Design the temperature knob of a catering fryer, 4,000 a year. Cooks turn it with wet or greasy fingers and read it at arm's length.

Datum: the shaft's axis at the panel's face. The shaft is 6 mm in diameter, 4.6 mm across its flat, and ends 18 mm out. It turns 270° clockwise, from off through 60 to 190 °C. An index line is engraved in the panel, starting 28 mm from the axis; at off the shaft's flat faces it.

Two screw heads, 8 mm across and 3.1 mm high, sit 14 mm either side of the axis. They should be hidden and shielded from splashes. A lamp's edge is 30 mm from the axis and the panel's lower edge 29 mm.

The knob must pull off for service without a tool, yet have no play. It gets hot fat, steam and detergent.

The index line allows a radius of 28 mm, and the dial takes 27. Its skirt covers both screws and runs 1 mm above the panel, just inside the index line.

Glass-filled PBT stands fat and heat and is injection moulded, with walls of about 2 mm, or 2.8 mm between the flutes, cored from behind to limit sinking. The hub's 2.2 mm walls meet a 2 mm face, so a faint sunk ring is likely there; a fine texture on the face hides it. The underside clears the screw heads.

A grip 32 mm across rises to 20 mm above the panel. Eight shallow flutes give wet fingers a hold. Fifteen grooves, 1 mm wide, divide the 270° into off and then 60 to 190 °C in steps of 10. They are all alike, so by the grooves alone a cook couldn't tell 170 from 190 °C. Light figures are therefore laser-marked on the 5 mm band between grip and grooves, with their heads outward: 0 at off, then 60 to 180 in steps of 20. They are 3.5 mm high, 1/200 of an arm's length of 700 mm. The PBT is a black grade for laser marking, which turns light under the beam; the figures lie in the plastic itself, so detergent doesn't wash them off.

Inside, a flatted hub 7.5 mm long has walls of 2.2 mm. Its bore is 0.3 mm larger than the shaft all round, which is room for a bought spring clip. The clip takes up the play and lets the knob pull off.

The part in CadQuery (millimetres):

```python
"""Knob, at off. z = 0 is the skirt's lower edge, 1 mm above the panel's face; the index line lies toward -X."""

import math

import cadquery as cq

KNOB_D, KNOB_GRIP_D, KNOB_H, DIAL_H, FLUTES, TICKS = 54, 32, 19, 7, 8, 15
KNOB_WALL = 2
KNOB_TURN = 270
HUB_L = 7.5
HUB_WALL = 2.2
CLIP_T = 0.3
SHAFT_D = 6
SHAFT_FLAT = 4.6


def shaft_section(workplane, grown=0):
    radius = SHAFT_D / 2 + grown
    flat = SHAFT_D / 2 - SHAFT_FLAT - grown
    half = math.sqrt(radius**2 - flat**2)
    return workplane.moveTo(flat, -half).threePointArc((radius, 0), (flat, half)).close()


r, g, w, rim = KNOB_D / 2, KNOB_GRIP_D / 2, KNOB_WALL, DIAL_H / 2
outside = [(r, 0), (r - 0.2, rim), (g + 1, DIAL_H), (g, DIAL_H), (g - 1, KNOB_H), (0, KNOB_H)]
inside = [(0, KNOB_H - w), (g - 3.6, KNOB_H - w), (g - 2.6, DIAL_H - w), (g, DIAL_H - w), (r - w - 0.2, w), (r - w, 0)]
section = (
    cq.Sketch()
    .polygon([*outside, *inside, outside[0]])
    .vertices(cq.selectors.BoxSelector((1, DIAL_H + 1, -1), (r, KNOB_H + 1, 1)))
    .fillet(w / 2)
)
knob = cq.Workplane("XZ").placeSketch(section).revolve(360, (0, 0, 0), (0, 1, 0))

flute = cq.Solid.makeCone(8, 9, KNOB_H - DIAL_H)
flutes = (
    cq.Workplane("XY", origin=(0, 0, DIAL_H))
    .polarArray(g + 7, 0, 360, FLUTES)
    .eachpoint(lambda loc: flute.moved(loc), useLocalCoordinates=True)
)
knob = knob.cut(flutes)

x, z = (r + g + 1) / 2, (rim + DIAL_H) / 2  # ticks: off, then 60 to 190 C in steps of 10
tick = (
    cq.Workplane("XZ")
    .polyline([(x, z - 0.5), (r, rim - 0.5), (r, DIAL_H), (x, DIAL_H)])
    .close()
    .extrude(0.5, both=True)
)
for k in range(TICKS):
    knob = knob.cut(tick.rotate((0, 0, 0), (0, 0, 1), 180 + k * KNOB_TURN / (TICKS - 1)))
# figures 3.5 high are laser-marked inside the ticks, and not drawn: 0 at off, then 60 to 180 in steps of 20

# flatted hub for the spring clip
hub_end = cq.Workplane("XY", origin=(0, 0, KNOB_H - w - HUB_L))
draft = HUB_L * math.tan(math.radians(0.5))
hub = shaft_section(hub_end, CLIP_T + HUB_WALL - draft).workplane(offset=HUB_L)
hub = shaft_section(hub, CLIP_T + HUB_WALL).loft()
bore = shaft_section(cq.Workplane("XY", origin=(0, 0, KNOB_H - w - HUB_L)), CLIP_T).extrude(HUB_L)
knob = knob.union(hub).cut(bore)

result = knob
```
